Both thighs of a toy robot are coupled by a rocker inside its pelvis, and the right thigh's inner half must work it. Datum: the hip axis on the leg's middle plane. The pelvis wall stands 11.7 mm toward the body, with a slot 10.3 long and 5.2 high, centred 7.4 below the axis, whose ends limit the swing to ±10°. The rocker's jaws, 7.7 mm apart and 3 thick, touch 16.2 mm in and 7.5 below. A 5 mm shaft passes on the axis, and motor plugs need an 8 mm way 9.2 ahead and 0.5 above. The knee turns on a 7.1 mm journal 52 below, between the shin's round covers, which are 18 mm across and start 9.1 mm from the plane. The outer half's 5 mm bosses, 19.5 and 34.5 below, end 2 and 3 mm short of the plane and take 2.3 × 8 mm tapping screws with 4.4 mm heads. A link runs between points 12 behind and 6 below hip and knee; its upper end turns on a 4 mm shaft that comes from the pelvis through this half. With both feet pushed the same way, the jaws take 139 N. Yearly: 200,000.

A separate steel pin could drive the rocker, but a moulded peg is strong enough and costs no assembly step. It is an oval 7.6 mm wide and 4.2 high, 7.5 mm below the hip, and reaches 17.5 mm toward the body. The jaws load it 5.1 mm from the thigh's skin: 139 × 5.1 / 29 mm³ = 24 MPa, which ABS bears. Two 1.2 mm ribs behind the skin tie its root to the hip boss. In a sharp corner between peg and skin, repeated knocks could start a crack, so a 0.5 mm fillet rounds the root; the 0.6 mm between skin and pelvis leaves room for that.

At 10° the peg has moved 1.3 mm and meets the slot's end, so it is also the stop.

A round face about the shaft stands about 0.3 mm off the pelvis and takes side thrust. The rest is an injection-moulded shell with 1.6 mm walls. Two screw wells open on this hidden side, and their bosses reach past the plane to centre those of the outer half. The knee bore is 7.4 mm.

The model, in build123d:

```python
"""Right thigh inner, from the hip axis on the leg's middle plane: Y up, X to the rear.

It is drawn as a left one, with its inner side to -Z, and mirrored at the end.
LEG_X, PEG_END_X and the pelvis's half widths count from the robot's middle."""

import math
from bisect import bisect
from functools import cache
from itertools import accumulate
from build123d import *

OUTER, INNER = 1, -1
CONVEX, CONCAVE = 1, -1
WALL = 1.6
RIB = 1.2
CORNER_R, ROOT_R = WALL / 2, WALL / 4  # inside corners between walls; roots of bosses and ribs
SKIN_DRAFT, DRAFT, SHUT_OFF = 1.5, 0.6, 3  # degrees: outer skins; bosses, ribs and bores; edges of windows
LEAD_IN = 0.3
CLOSE_PLAY = 0.1  # in the hips and leg links
FAR = 40  # past any skin
PILOT_D, PILOT_L, CLEAR_D = 1.9, 10.5, 2.5  # the pilot hole narrows to 1.7
BOSS_D, SOCKET_D, SOCKET_DEPTH = 5, 5.15, 1
WELL_D, WELL_BOSS_D, WELL_FLOOR = 4.8, 7.1, 1.5
DOWEL_D = 2
PIVOT_BORE = 7.4
THIGH_L = 52
LEG_X = 29.5
PELVIS_ROWS = ((-16, 13, -13.5, 13.5), (-9.5, 17.6, -18.5, 18), (9.2, 18, -19, 18.6))  # height, half width, rear, front
SHAFT_D = 5
LINK_AT = (12, -6)
LINK_EYE_T = 4.4
PEG_R, PEG_D, PEG_W, PEG_END_X = 7.5, 4.2, 7.6, 12  # the thigh's oval peg, under the hip axis
PEG_ROOT_R = 0.5  # less than the gap between skin and pelvis
HIP_WIRE_AT, HIP_WIRE_D = (-9.2, 0.5), 8  # passes a motor's plug
THIGH_ROWS = ((-49.5, -19, 19, 16.4, 15.3), (-32, -19, 19, 16, 14.8), (-18.5, -19, 19, 15.7, 13.8), (-12, -19, 19, 11.1, 12.8), (-4, -18.5, 18.5, 11.1, 11.2), (4.5, -15.5, 15.5, 11, 8.5), (10, -9, 9, 6.5, 4.3), (11, -3.5, 3.5, 2.2, 1.6))
THIGH_FULL, THIGH_BEVEL = 0.8, 1.2
KNEE_TONGUE = ((-14.3, -44, 0), (-14.3, -56, 3), (-9, -60, 3), (6.5, -60, 3), (6.5, -44, 0))
KNEE_HALF = 8.8
KNEE_DISC_R = 9
PAD_PEGS = ((0, -8), (0, -26.5))
THIGH_SCREWS = ((0, -19.5, 3), (0, -34.5, 4))
HIP_BOSS_D, KNEE_HUB_D = 9.2, 10.6


def around(r, degrees, centre=(0, 0)):
    return centre[0] + r * math.cos(math.radians(degrees)), centre[1] + r * math.sin(math.radians(degrees))


def tan(degrees):
    return math.tan(math.radians(degrees))


def oblong(x0, x1, y0, y1, r=0):
    return (x0, y0, r), (x1, y0, r), (x1, y1, r), (x0, y1, r)


def steered(rows, steps=24):
    """Points of the smooth curve that the rows steer: it starts and ends on them, and rounds each corner between."""
    joints = [rows[0], *([(p + q) / 2 for p, q in zip(a, b)] for a, b in zip(rows[1:-2], rows[2:-1])), rows[-1]]
    spans = zip(joints, rows[1:-1], joints[1:])
    return [[(1 - t) ** 2 * p + 2 * t * (1 - t) * q + t * t * r for p, q, r in zip(*span)] for span in spans for t in (k / steps for k in range(steps))] + [rows[-1]]


def between(points, keys, at):
    """The point that belongs to the key at, on the straight line between its neighbours."""
    at = min(max(at, keys[0]), keys[-1])
    k = min(bisect(keys, at), len(keys) - 1)
    return [p + (q - p) * (at - keys[k - 1]) / (keys[k] - keys[k - 1]) for p, q in zip(points[k - 1], points[k])]


def evenly(profile, steps=24):
    """Rows at even steps along the profile: a loft through uneven sections bulges."""
    run = [0, *accumulate(math.dist(a, b) for a, b in zip(profile, profile[1:]))]
    return [between(profile, run, run[-1] * k / steps) for k in range(steps + 1)]


def inset_row(profile, y, inset):
    """The row at height y of the skin that lies by inset inside the profile."""
    heights, touched = [row[0] for row in profile], []
    for across, along in (around(inset, angle) for angle in range(-90, 91, 5)):
        _, x0, *others = between(profile, heights, y + along)
        touched.append([size - across for size in (-x0, *others)])
    x0, *others = ((min if inset >= 0 else max)(sizes) for sizes in zip(*touched))
    return y, -x0, *others


@cache
def skin(rows, side, inset=0, full=0.8, crest=0.5, ruled=False):
    """One half of a link as a solid on the seam, lofted along Y through rows (y, x0, x1, depth to -Z, depth to +Z).
    full: 0.55 gives an elliptic section, 1 a nearly square one; crest: where between x0 and x1 it is deepest; ruled: creased at each row."""
    profile = rows if ruled else steered(rows)
    low, high = rows[0][0], rows[-1][0]
    k0, k1 = full if isinstance(full, tuple) else (full, full)
    knot, lean, sections = k0 * crest / (k0 * crest + k1 * (1 - crest)), tan(SKIN_DRAFT), []
    for station in rows if ruled else evenly(profile):
        way = 1 - 2 * (station[0] - low) / (high - low)  # both ends lean in, for draft
        y, x0, x1, *depths = inset_row(profile, station[0] + way * inset, inset) if inset else station
        top, depth = x0 + crest * (x1 - x0), depths[side > 0]
        poles = ((x0, 0), (x0 + lean * k0 * depth, k0 * depth), (top + k0 * (x0 - top), depth), (top + k1 * (x1 - top), depth), (x1 - lean * k1 * depth, k1 * depth), (x1, 0))
        sections.append(Wire(Edge.make_bspline([(x, y + way * lean * z, side * z) for x, z in poles], [0] * 4 + [knot] * 2 + [1] * 4, 3)))
    sheet = Shell.make_loft(sections, ruled)
    chords = [Edge.make_line(end @ 0, end @ 1) for end in (sections[0], sections[-1])]
    ends = [Face(Wire([*end.edges(), chord])) for end, chord in zip((sections[0], sections[-1]), chords)]
    seam = Face(Wire([*(edge for edge in sheet.edges() if abs((edge @ 0.5).Z) < 1e-4), *chords]))
    return Solid(Shell([*sheet.faces(), *ends, seam]))


def contour(corners, z=0, grow=0, closed=True):
    """A wire at height z through corners (x, y, radius), moved outward by grow."""
    points = [Vector(x, y, z) for x, y, _ in corners]
    hand = math.copysign(1, sum(a.cross(b).Z for a, b in zip(points, points[1:] + points[:1])))
    runs = []
    for before, point, after, (_, _, r) in zip(points[-1:] + points, points, points[1:] + points[:1], corners):
        a, b = (point - before).normalized(), (after - point).normalized()
        point += Vector(a.Y + b.Y, -a.X - b.X) * (hand * grow / (1 + a.dot(b)))
        r = r and max(r + grow * math.copysign(1, hand * a.cross(b).Z), 0.2)
        half = math.radians(a.get_angle(b)) / 2
        runs.append((point - a * r * math.tan(half), point + (b - a).normalized() * r * (1 / math.cos(half) - 1), point + b * r * math.tan(half)) if r else (point,))
    edges = []
    for run, following in zip(runs, runs[1:] + runs[:1]):
        if len(run) > 1:
            edges.append(Edge.make_three_point_arc(*run))
        edges.append(Edge.make_line(run[-1], following[0]))
    return Wire(edges if closed else edges[:-1])


def drafted(corners, z0, z1, grow=0, draft=DRAFT):
    """An outline drawn from z0 to z1; it narrows by the draft on the way, or widens if that is negative."""
    return Solid.make_loft([contour(corners, z0, grow), contour(corners, z1, grow - abs(z1 - z0) * tan(draft))], ruled=True)


def post(at, d, z0, z1, draft=DRAFT):
    """A round boss or hole that is d across at z0 and widens by the draft toward z1."""
    plane, length = Plane((*at[:2], z0), x_dir=(0.6, 0.8, 0), z_dir=(0, 0, z1 - z0)), abs(z1 - z0)
    return Solid.make_cone(d / 2, d / 2 + length * tan(draft), length, plane) if draft else Solid.make_cylinder(d / 2, length, plane)


def lead_in(at, d, mouth, inward):
    """The chamfer at the mouth of a hole that is d across and runs from there along Z by the sign of inward."""
    return post(at, d - 0.2, mouth + inward * (LEAD_IN + 0.1), mouth - inward * 0.02, 45)


def creases(solid, way=CONVEX, on=None):
    """A solid's sharp convex or concave edges away from the seam; with on, only those where that body meets it."""
    sides = {}
    for face in solid.faces():
        for edge in face.edges():
            sides.setdefault(edge, []).append((face.normal_at(edge @ 0.5), edge % 0.5))
    sharp = [edge for edge, faces in sides.items() if way * faces[0][0].cross(faces[-1][0]).dot(faces[0][1]) > 0.25 and abs((edge @ 0.5).Z) > 0.01]
    return ShapeList(edge for edge in sharp if on is None or on.distance_to(edge @ 0.5) < 0.01)


def rounded(form, rooted=(), corners=None):
    """A hollow with its corners rounded, less bosses and ribs that each have a fillet at the root."""
    with BuildPart() as hollow:
        add(form)
        fillet(creases(hollow.part).filter_by(corners or (lambda edge: True)), CORNER_R)
        for feature in rooted:
            add(feature, mode=Mode.SUBTRACT)
            fillet(creases(hollow.part, on=feature), ROOT_R)
    return hollow.part


def room(form, features, openings=()):
    """The hollow of a half shell: the form inside its wall and the openings in its rim, less the bosses and ribs that stand in it."""
    with BuildPart() as hollow:
        add(form)
        if openings:
            add(openings)
        add(features, mode=Mode.SUBTRACT)
    return hollow.part


def screw_bosses(screws, side, end=FAR):
    return [post(s, BOSS_D, s[2] - SOCKET_DEPTH, end) if side > 0 else post(s, WELL_BOSS_D, s[2], -end) for s in screws]


def past_seam(screws, side):
    """The ends of the bosses that reach into the other half."""
    return screw_bosses([s for s in screws if side * (s[2] - SOCKET_DEPTH * (side > 0)) < 0], side, 0)


def pilot_hole(at, mouth, end):
    return post(at, PILOT_D, mouth, end, -DRAFT)


def screw_holes(screws, side):
    holes = []
    for s in screws:
        tip, head = s[2] - SOCKET_DEPTH, s[2] - SOCKET_DEPTH - WELL_FLOOR
        if side > 0:
            holes.append(pilot_hole(s, tip, tip + PILOT_L))
        else:
            holes += [post(s, SOCKET_D, tip, s[2], 0), lead_in(s, SOCKET_D, s[2], -1), post(s, CLEAR_D, head, tip, 0), post(s, WELL_D, head, -FAR)]
    return holes


@cache
def thigh_form(side, inset=0):
    y, x0, *sizes = THIGH_ROWS[0]
    bevel = tuple((y + THIGH_BEVEL + rise, x0 - out, *(size + out for size in sizes)) for rise, out in ((-2, -2), (3, 3), (70, 3)))
    with BuildPart() as form:
        add(skin(THIGH_ROWS, side, inset, THIGH_FULL))
        if not inset:
            add(skin(bevel, side, 0, THIGH_FULL, ruled=True), mode=Mode.INTERSECT)
        add(post((0, -THIGH_L), 2 * (KNEE_DISC_R + 0.6 + inset), side * (KNEE_HALF - inset), side * FAR), mode=Mode.SUBTRACT)
        add(drafted(KNEE_TONGUE, 0, side * (KNEE_HALF - inset), -inset, 1))
    return form.part


def thigh_openings(side):
    """Ways for the link, its shaft and the motor's wires."""
    slot, (x, y) = side * (LINK_EYE_T / 2 + 0.4), LINK_AT
    behind_hip = drafted(oblong(x - 4.7, 21, y - 5.5, y + 5.2, 1.9), 0, slot if side == OUTER else -14, draft=SHUT_OFF)
    return [behind_hip, drafted(oblong(x - 4.4, 21, -THIGH_L, 10 - THIGH_L), 0, slot), drafted(oblong(-11.5, -6.5, -THIGH_L - 10, -THIGH_L - 4), 0, slot)]


@cache
def thigh_half(side):
    knee, thrust = (0, -THIGH_L), PELVIS_ROWS[-1][1] + 0.1 - LEG_X
    hollow = rounded(thigh_form(side, WALL), [*screw_bosses(THIGH_SCREWS, side), post((0, 0), HIP_BOSS_D, 0, side * FAR)])
    inside = [post(knee, KNEE_HUB_D, 0, side * FAR)]
    if side == INNER:  # two ribs tie the peg's root to the hip's boss
        inside += [drafted(oblong(way * (PEG_W / 2 - RIB), way * PEG_W / 2, -PEG_R - PEG_D / 2, 0), -3, -FAR, draft=-DRAFT) for way in (-1, 1)]
    with BuildPart() as thigh:
        add(thigh_form(side))
        if side == INNER:  # thrust face on the pelvis, and the peg that works the rocker
            peg = drafted(oblong(-PEG_W / 2, PEG_W / 2, -PEG_R - PEG_D / 2, -PEG_R + PEG_D / 2, PEG_D / 2 - 0.1), PEG_END_X - LEG_X, -5, -0.03, -DRAFT)
            add([post((0, 0), SHAFT_D + 3.2, thrust, -5), peg])
            fillet(creases(thigh.part, CONCAVE, peg), PEG_ROOT_R)  # against cracks at the loaded root
        add(room(hollow, inside, thigh_openings(side)), mode=Mode.SUBTRACT)
        if side == OUTER:
            add([post(at, DOWEL_D + 0.1, 5, FAR, 0) for at in PAD_PEGS], mode=Mode.SUBTRACT)
        else:
            add(past_seam(THIGH_SCREWS, side))
            add([post((0, 0), SHAFT_D + CLOSE_PLAY, thrust, 0), post(HIP_WIRE_AT, HIP_WIRE_D, -3, -FAR, 0)], mode=Mode.SUBTRACT)
        add([*screw_holes(THIGH_SCREWS, side), post(knee, PIVOT_BORE, 0, side * FAR), lead_in(knee, PIVOT_BORE + 0.2, side * KNEE_HALF, -side)], mode=Mode.SUBTRACT)
    return thigh.part


result = mirror(thigh_half(INNER), Plane.XY)
```
